A light flap counts the castings that leave our die casting machine: each one, 180 g at most, swings it by up to 25° through a light beam. Please design the bar that the flap hangs from.

The flap is 0.5 mm stainless sheet, 290 mm wide. It reaches 238 mm below the pivot axis and lies 6 mm in front of it. It must stay flat along its top edge and can't be allowed to work loose.

Two 4 mm lugs carry the bar. Their inner faces are 299 mm apart and their holes 10.3 mm. A shoulder screw goes through each from outside, with a shoulder of 10 by 5 mm and 12 mm of M8 thread. The wall's edge is 18 mm above the axis, and the bar must swing clear of it.

Castings pass hot and wet with release agent. The flap must swing easily and fall back by its own weight. We need 100 a year.

What counts here is a straight edge for thin sheet and two pivots in line. A length of 12 mm square bar gives both: one flat face carries the flap's top edge, and each end takes a screw. It is sawn, then drilled and tapped. I choose stainless 304 because the flap is stainless too, so the two can be welded and left bare in the wet.

At 298 mm the bar has 0.5 mm of play at each lug. The M8 threads are 18 mm deep for screws of 12 mm, so the shoulders seat on the end faces before the threads run out. In 12 mm square there are 2 mm of metal left beside the thread.

The bar's corners swing at 8.5 mm, well inside the 18 mm to the wall. It weighs 0.33 kg, but round its own axis that is only 0.33 × 12² / 6 = 8 kg mm². The flap has about 0.28 × 238² / 3 = 5,300, so the bar hardly slows the swing.

The model, in CadQuery:

```python
"""Flap bar."""

import cadquery as cq

FLAP_BAR = 298
FLAP_TAP = 18

result = (
    cq.Workplane("XY")
    .box(FLAP_BAR, 12, 12)
    .faces(">X").workplane().hole(8, FLAP_TAP)
    .faces("<X").workplane().hole(8, FLAP_TAP)
)
```
